This shaft carries a car's left wiper arm and is swung by a lever. Distances run along its axis from the lever face nearest the housing: plus toward the housing, minus toward the arm.

- Lever: 4 mm steel plate from 0 to −4 mm, with a 12.9 mm hole. It is put on from the arm end and must never turn or come off.
- Bearings: two bushes of 12.1 mm bore. Their outer faces lie at +2 and +57 mm, and the near one needs a thrust face.
- Beyond +57 mm, washers and a push-on ring for a plain 12 mm shaft take 3 mm.
- Arm: serrated 1:3 cone, 12 mm across at −24.5 mm and 9.5 mm at −32 mm, then M8 thread to −44 mm.
- Worst load, with the blade blocked: 950 N from a rod at 71 mm radius, 67 N m.
- Rain and road salt.
- Yearly need: 200,000.

Every interface is round and in line, so the shaft is cold headed from boron bolt steel 23MnB4, with thread and knurl rolled and the cone serrated. Black zinc plating protects it.

It is 105.5 mm long and mostly 12 mm across. The arm end stays at or below 12 mm, so the lever slides over it to a 13 mm seat, whose rolled knurl stands 0.2 mm proud and bites in the 12.9 mm hole. There it stops against a collar, 17 mm across and 2 mm thick. The collar's other side is the thrust face for the near bush. The shaft is headed with 3.2 mm more of the 13 mm seat beyond the lever. Once the lever is on, this metal is staked down into a bead, 15 mm across and 1 mm thick, so the lever can't work off.

The plain end reaches +61.5 mm, 1.5 mm past the push-on ring, with a chamfer to start the ring.

Between lever and cone the 12 mm shank carries all the torque: 16 × 67 N m / (π × 12³) is about 200 MPa in shear, at a stall only.

The model, in CadQuery:

```python
"""Left spindle, drawn as staked over the lever.

z runs toward the housing, as in the brief, but the brief's zero is at z = -31 (LEVER_Z).
"""

import cadquery as cq

SPINDLE_D, COLLAR_D, COLLAR_T = 12, 17, 2
KNURL_D = 13  # the plain seat; the rolled teeth, not drawn, stand 0.2 proud of it
BEAD_D, BEAD_T = 15, 1  # staked down over the lever
LEVER_Z = -31  # the lever's face nearest the housing
CONE_Z, THREAD_Z, TIP_Z, CONE_D = -55.5, -63, -75, 9.5  # arm seat: serrated 1:3 cone and M8 thread; the rolled serrations are drawn plain
LEFT_FRONT = 22.5
SPINDLE_PROUD = 8
ARM_T = 4

thread_d = 8
r, end, seat = SPINDLE_D / 2, LEFT_FRONT + SPINDLE_PROUD, LEVER_Z - ARM_T

spindle_profile = [
    (0, TIP_Z),
    (thread_d / 2 - 0.8, TIP_Z),
    (thread_d / 2, TIP_Z + 0.8),
    (thread_d / 2, THREAD_Z),
    (CONE_D / 2, THREAD_Z),
    (r, CONE_Z),
    (r, seat - BEAD_T),
    (BEAD_D / 2, seat - BEAD_T),
    (BEAD_D / 2, seat),
    (KNURL_D / 2, seat),
    (KNURL_D / 2, LEVER_Z),
    (COLLAR_D / 2, LEVER_Z),
    (COLLAR_D / 2, LEVER_Z + COLLAR_T),
    (r, LEVER_Z + COLLAR_T),
    (r, end - 1),
    (r - 0.5, end),
    (0, end),
]

result = (
    cq.Workplane("XZ")
    .polyline(spindle_profile)
    .close()
    .revolve(360, (0, 0, 0), (0, 1, 0))
)
```
